This part is the middle of a servo motor's body. It holds the stator, carries its heat to still air and joins the two ends. Datum: front face z = 0 and the shaft's axis; the rear face is at z = −164.

- Stator stack: 107.175 to 107.285 mm outside, from z = −138 to −38. It must not turn under 32 N m, even with everything at 147 °C.
- End parts: a spigot of 107.97 mm, 6 mm long, enters each end and seals there with an O-ring.
- Four M5 tie screws pass right through at (±51, ±31.5), pulling up to 8.9 kN each.
- Four M8 mounting screws lie at 45° on a 130 mm circle. Their 13 mm heads and the key come along the body from behind.
- Frame: 115 mm square.
- Coolant splash outside.
- 10,000 a year.

The section is the same from end to end, so it is extruded, in 6061-T6, then sawn and bored. It is 114 mm across its flats. A channel of 9 mm radius in each corner clears the 13 mm screw heads and leaves 3.3 mm of wall over the stator.

The stack is held by shrinkage alone. A 106.98 mm bore gives 0.18 to 0.32 mm of grip. Heat takes 0.16 mm at 147 °C, so the loosest fit keeps 0.02 mm, which holds over 100 N m. A bore of 107 mm would start from 0.16 mm and have nothing left to hold the 32 N m. The tightest fit stretches the wall to 206 MPa on average, and more where it is thin, which is why the alloy is in the T6 temper. Warmed to 180 °C, the bore opens by 0.40 mm and drops over the stack down to a 0.5 mm shoulder at z = −38.

Eight 6 mm holes come with the extrusion: four for the tie screws, four to keep the walls even. Both ends are bored to 108 mm, 7 mm deep, for the spigots. One side has four shallow round marks.

The part in FreeCAD (millimetres):

```python
"""Stator housing: z = 0 is its front face.

Places named ..._AT are measured from the motor's mounting face, which lies FLANGE_T in front of that.
"""

import math

import FreeCAD as App
import Part
from FreeCAD import Vector

LEAD_IN, EDGE_BREAK = 0.5, 0.4
FLANGE_T = 11
BODY, BODY_FLAT, BODY_EDGE_R, CHANNEL_R = 114, 75, 3, 9
JOINT_AT = -175
BODY_L = -FLANGE_T - JOINT_AT
MARK_D, MARK_DEPTH, MARK_BREAK, MARK_Y, MARKS_AT = 10, 0.5, 0.3, 25, (-21, -157)
RAW_BORE, REGISTER_D, REGISTER_L = 106, 108, 7
TIE_X, TIE_Y, TIE_HOLE = 51, 31.5, 6  # four M5 tie screws
SHEET, SHEETS = 0.5, 200
STACK, STACK_AT = SHEET * SHEETS, -149  # rear face of the stator stack
STATOR_D = 106.98  # the bore that grips the stack; at 107 the loosest fit would let go at 147 C


def corners(x, y):
    return [(x, y), (-x, y), (-x, -y), (x, -y)]


def body_corners():
    """The square body with a channel in each corner for the mounting bolts and their key."""
    x, y = BODY / 2, BODY_FLAT / 2
    side = [(x, -y, BODY_EDGE_R), (x, y, BODY_EDGE_R), (y, y, CHANNEL_R)]
    half = side + [(-v, u, r) for u, v, r in side]
    return half + [(-u, -v, r) for u, v, r in half]


def body_outline():
    """The face within the body's corners, all of them square and rounded to their radius."""
    points = [(Vector(x, y, 0), r) for x, y, r in body_corners()]
    arcs = []
    for i, (p, r) in enumerate(points):
        back = (points[i - 1][0] - p).normalize() * r
        ahead = (points[(i + 1) % len(points)][0] - p).normalize() * r
        middle = p + (back + ahead) * (1 - math.sqrt(0.5))
        arcs.append((p + back, middle, p + ahead))
    edges = []
    for i, arc in enumerate(arcs):
        edges.append(Part.LineSegment(arcs[i - 1][2], arc[0]).toShape())
        edges.append(Part.Arc(*arc).toShape())
    return Part.Face(Part.Wire(edges))


def turned(profile):
    """The solid of a closed half section (r, z) revolved about the z axis."""
    points = [Vector(r, 0, z) for r, z in profile]
    face = Part.Face(Part.makePolygon(points + points[:1]))
    return face.revolve(Vector(0, 0, 0), Vector(0, 0, 1), 360)


TIES = corners(TIE_X, TIE_Y)
VOIDS = TIES + corners(TIE_Y, TIE_X)  # eight, so that the walls are even
STATOR_STOP = STACK_AT + STACK + FLANGE_T
MARKS = [(y, at + FLANGE_T) for at in MARKS_AT for y in (-MARK_Y, MARK_Y)]


def register_profile(register, face, way):
    """The cut outline (r, z) of a register, from its mouth inward; way: where the spigot goes in."""
    return [(register / 2 + LEAD_IN, face), (register / 2, face + way * 3 * LEAD_IN), (register / 2, face + way * REGISTER_L)]


def stator_seat_profile():
    return [*register_profile(REGISTER_D, -BODY_L, 1), (STATOR_D / 2, -BODY_L + REGISTER_L + 2), (STATOR_D / 2, STATOR_STOP)]


housing = body_outline().extrude(Vector(0, 0, -BODY_L))
end_edges = [e for e in housing.Edges if abs(e.CenterOfMass.z + BODY_L / 2) > BODY_L / 4]
housing = housing.makeChamfer(EDGE_BREAK, end_edges)

housing = housing.cut(Part.makeCylinder(RAW_BORE / 2, BODY_L, Vector(0, 0, -BODY_L)))
for x, y in VOIDS:
    housing = housing.cut(Part.makeCylinder(TIE_HOLE / 2, BODY_L, Vector(x, y, -BODY_L)))
housing = housing.cut(turned([*register_profile(REGISTER_D, 0, -1), (0, -REGISTER_L), (0, 0)]))
housing = housing.cut(turned([*stator_seat_profile(), (0, STATOR_STOP), (0, -BODY_L)]))

for y, z in MARKS:
    housing = housing.cut(Part.makeCylinder(MARK_D / 2, MARK_DEPTH, Vector(-BODY / 2, y, z), Vector(1, 0, 0)))
mark_rims = [e for e in housing.Edges if isinstance(e.Curve, Part.Circle) and abs(e.CenterOfMass.x + BODY / 2) < 1e-4]
housing = housing.makeChamfer(MARK_BREAK, mark_rims)

result = housing
Part.show(result)
```
